Phones up to 9 mm thick, with rounded edges, are clamped flat on a remote between two pairs of jaws. I need the pad that goes between jaw and phone.

Each jaw offers a flat face, rising from the surface on which the phone's back rests and leaning 1° back from the phone. On the two jaws next to the remote it is 7 mm wide and 8.6 mm high; on the outer two it is wider and higher. Take the foot of that face as datum. Springs press a 72 mm phone with 11 N in all, shared by two pads on each edge, so 5.5 N a pad. The pad must not mark the phone, and must hold it down when the remote is tipped or turned over; reckon with a 200 g phone. Jaw travel is ample, so thickness up to 4 mm is acceptable. Four per remote make 400,000 a year.

The springs only squeeze sideways, so the pad has to turn part of that force downward. I make it a wedge: 1 mm thick at the foot and 3.4 mm at the lip, which leans over the phone's rounded edge.

The slope rises 2.4 mm in 7.2 mm, or 18.4°. The jaw's face leans back by 1°, which leaves 17.4° from upright. Without friction, 5.5 N on it gives 5.5 x tan 17.4° = 1.7 N downward a pad. Four pads give 6.9 N, against 2 N for the phone's weight.

The pad is 7 mm wide and 8.4 mm high, so it fills the face of the smaller jaws and stays just below their top. The lip's edge is rounded by 0.8 mm.

TPE is soft enough to spare glass and paint, and grips well. It runs in an ordinary injection mould with a short cycle, which suits 400,000 a year. The flat back is the parting face, and gives a full surface for glue.

The model, in FreeCAD:

```python
"""Jaw pad. A soft wedge whose lip leans over the phone's edge; its back lies on z = 0, its foot on y = 0."""

import math
import FreeCAD as App
import Part
from FreeCAD import Vector

DRAFT = 1
JAW_PAD = (7, 8.4, 1, 3.4)


def tan(degrees):
    return math.tan(math.radians(degrees))


def oblong(x0, x1, y0, y1, r, z=0, inset=0):
    """A closed wire round a rectangle with corner radius r, set in by inset."""
    corners = [(x1 - r, y0 + r, 270), (x1 - r, y1 - r, 0), (x0 + r, y1 - r, 90), (x0 + r, y0 + r, 180)]
    arcs = [Part.makeCircle(r - inset, Vector(x, y, z), Vector(0, 0, 1), a, a + 90) for x, y, a in corners]
    edges = []
    for arc, after in zip(arcs, arcs[1:] + arcs[:1]):
        start = arc.valueAt(arc.LastParameter)
        end = after.valueAt(after.FirstParameter)
        edges += [arc, Part.makeLine(start, end)]
    return Part.Wire(edges)


def across(corners, half=60):
    """A side profile (y, z) drawn out across the whole width."""
    points = [Vector(-half, y, z) for y, z in corners]
    return Part.Face(Part.makePolygon(points + points[:1])).extrude(Vector(2 * half, 0, 0))


wide, high, foot, lip = JAW_PAD
pad = Part.makeLoft([
    oblong(-wide / 2, wide / 2, 0, high, 0.4),
    oblong(-wide / 2, wide / 2, 0, high, 0.4, lip, lip * tan(DRAFT)),
], True, True)

side = across([(0, 0), (high, 0), (high, lip - 1), (high - 1.2, lip), (0, foot)])
crest = [e for e in side.Edges if e.CenterOfMass.distanceToPoint(Vector(0, high - 1.2, lip)) < 0.01]
side = side.makeFillet(0.8, crest)

result = pad.common(side).removeSplitter()
Part.show(result)
```
